Two cables reach a servo motor through a box on its top, one with 460 V motor leads and one with sensitive encoder signals, which must be kept apart. With the middle of the box's underside as datum, the motor's flat pad runs 30 mm forward and 24.7 mm back and is at least 91 mm wide, with M4 threads 21 mm forward and 20.2 mm back, 41 mm to each side; seen from the rear, the motor leads rise through an opening that runs from 3.5 to 21.5 mm forward and from 1.5 mm left of the middle to 28.5 mm right, and the signals through one from 1.5 to 16.5 mm back and from 5.5 to 16.5 mm left. Both receptacles face the rear and have 28.6 mm square flanges, 20 mm bodies reaching 11 mm inward with their contacts, and four M3 screws at 23 mm pitch; the box needs an earth screw of its own, must keep out coolant, may stand 46 mm high, and is needed 1,500 times a year.

Side by side, the receptacles fit a box 37 mm high; one above the other they would not fit in 46 mm. They sit 43 mm apart, which leaves 14 mm between flanges.

A356 in a gravity die gives two rooms open at the foot, with 2° of draft and a 4 mm partition between motor leads and signals. Most walls are 4 mm. The rear wall is thicker and carries a land, milled flat for the receptacle gaskets, so the M3 holes end blind with over 1 mm of metal left.

The earth screw has a 13 mm thick rib under the roof of the signal room. Its hole stops 1.4 mm short of the outside. The 3 mm foot reaches out front and rear, so the M4 screws stand outside the rooms and beside the receptacles.

The model, in FreeCAD:

```python
"""Connector box. X runs to the rear. The origin, from which the brief measures, is the middle of the 32 mm long body's underside;
the middle of the foot lies 1 mm further forward."""

import FreeCAD as App
import Part
from FreeCAD import Vector
from math import radians, tan

clearance = {3: 3.4, 4: 4.5, 5: 5.5}
pitch = {3: 0.5, 4: 0.7, 5: 0.8, 6: 1}
drill_point = 140
cover_draft = 3
box_length = 32
box_width = 90
box_height = 37
box_r, box_draft, foot_blend = 3, 2, 1.5
box_wall, box_rear_wall = 4, 6.5
land_x, land_width, land_top, land_r, land_stock = 18, 75, 36.5, 1, 2.4  # raised face for the receptacles
partition_y, partition = -3.5, 4  # parts the power room from the signal room
rib_y, rib_z = -28, 24  # under the signal room's roof, for the box's earth screw
bond_x, bond_y, bond_z, bond_seat, bond_thread, bond_drill = -2, -34, 25.5, 10, 8, 9.5
foot_front, foot_rear, foot_thickness, foot_r = -26.5, 24.5, 3, 2
foot_screws = [(x, y) for x in (-21, 20.2) for y in (-41, 41)]  # they pass beside the receptacles
socket_y, socket_z = 21.5, 21
socket_screw_pitch = 23
socket_hole = 21
socket_thread, socket_drill = 5.8, 6.8  # blind


def slope(angle):
    return tan(radians(angle))


socket_screws = [(u * socket_screw_pitch / 2, v * socket_screw_pitch / 2) for u, v in ((-1, -1), (1, -1), (1, 1), (-1, 1))]


def tapped_hole(d, thread, drilled, mouth, direction):
    """A blind tapped hole that goes from its mouth along a unit direction."""
    core = d - pitch[d]
    hole = Part.makeCylinder(d / 2, thread, mouth, direction)
    drill = Part.makeCylinder(core / 2, drilled - thread, mouth + direction * thread, direction)
    point = Part.makeCone(core / 2, 0, core / 2 / slope(drill_point / 2), mouth + direction * drilled, direction)
    return hole.fuse([drill, point])


def box_block(front, rear, width, bottom, top, radius, middle=0.0):
    """A drafted block with round edges; its sizes hold at z = 0."""
    low, high = bottom * slope(box_draft), top * slope(box_draft)
    # a wedge tapers along y, so it is then stood up
    block = Part.makeWedge(front + low, bottom, low - width / 2, high - width / 2, front + high,
                           rear - low, top, width / 2 - low, width / 2 - high, rear - high)
    block.rotate(Vector(0, 0, 0), Vector(1, 0, 0), 90)
    block.translate(Vector(0, middle, 0))
    return block.makeFillet(radius, [e for e in block.Edges if e.CenterOfMass.z > bottom + 0.1])


box_room_front, box_room_rear, box_room_side = box_wall - box_length / 2, box_length / 2 - box_rear_wall, box_width / 2 - box_wall


def box_core():
    """The signal room and the power room, less the rib under the roof."""
    root = rib_y + (box_height - rib_z) * slope(cover_draft)
    signal_room, power_room = [
        box_block(box_room_front, box_room_rear, far - near, -3, box_height - box_wall, box_r, (near + far) / 2)
        for near, far in ((-box_room_side, partition_y - partition / 2), (partition_y + partition / 2, box_room_side))]
    corners = [(-box_width, rib_z), (rib_y, rib_z), (root, box_height), (-box_width, box_height)]
    points = [Vector(-box_length, y, z) for y, z in corners]
    rib = Part.Face(Part.makePolygon(points + points[:1])).extrude(Vector(2 * box_length, 0, 0))
    return [signal_room.cut(rib), power_room]


def box_casting(stock=0.0):
    """The box as cast: with stock on its land and, if given, under its foot."""
    wall_x, wall_top = (z * slope(box_draft) - box_length / 2 for z in (foot_thickness, foot_thickness + 2 * foot_blend))
    corners = [(-box_length, foot_thickness), (wall_x, foot_thickness), (wall_top, foot_thickness + 2 * foot_blend),
               (wall_top + box_r, foot_thickness + 2 * foot_blend + box_r), (0, foot_thickness), (box_length, foot_thickness),
               (box_length, 2 * box_height), (-box_length, 2 * box_height)]
    points = [Vector(x, -box_width, z) for x, z in corners]
    above = Part.Face(Part.makePolygon(points + points[:1])).extrude(Vector(0, 2 * box_width, 0))
    blend = [e for e in above.Edges if (e.CenterOfMass - Vector(wall_x, 0, foot_thickness)).Length < 0.01]
    above = above.makeFillet(foot_blend, blend)

    casting = box_block(foot_front, foot_rear, box_width, -stock, box_height, foot_r).cut(above)
    casting = casting.fuse(box_block(-box_length / 2, box_length / 2, box_width, -stock, box_height, box_r)).removeSplitter()
    casting = casting.fuse(box_block(0, land_x + land_stock, land_width, -stock, land_top, land_r)).removeSplitter()
    for room in box_core():
        casting = casting.cut(room)
    return casting


box = box_casting()

# milled face for the receptacles
box = box.cut(Part.makeBox(5, box_width, box_height, Vector(land_x, -box_width / 2, foot_thickness)))
box = box.removeSplitter()

socket_end = box_room_rear - 2.5
for y in (-socket_y, socket_y):
    box = box.cut(Part.makeCylinder(socket_hole / 2, land_x - socket_end, Vector(socket_end, y, socket_z), Vector(1, 0, 0)))
    for u, v in socket_screws:
        box = box.cut(tapped_hole(3, socket_thread, socket_drill, Vector(land_x, y + u, socket_z + v), Vector(-1, 0, 0)))

# bare seat for the earth lug
seat_r = bond_seat / 2
left, right = bond_x - seat_r, bond_x + seat_r
near, far = bond_y, bond_y + bond_seat
seat = Part.Wire([
    Part.Arc(Vector(left, near, bond_z), Vector(bond_x, near - seat_r, bond_z), Vector(right, near, bond_z)).toShape(),
    Part.LineSegment(Vector(right, near, bond_z), Vector(right, far, bond_z)).toShape(),
    Part.Arc(Vector(right, far, bond_z), Vector(bond_x, far + seat_r, bond_z), Vector(left, far, bond_z)).toShape(),
    Part.LineSegment(Vector(left, far, bond_z), Vector(left, near, bond_z)).toShape(),
])
box = box.cut(Part.Face(seat).extrude(Vector(0, 0, -3)))
box = box.cut(tapped_hole(4, bond_thread, bond_drill, Vector(bond_x, bond_y, bond_z), Vector(0, 0, 1)))

for x, y in foot_screws:
    box = box.cut(Part.makeCylinder(clearance[4] / 2, foot_thickness, Vector(x, y, 0)))

result = box.removeSplitter()
Part.show(result)
```
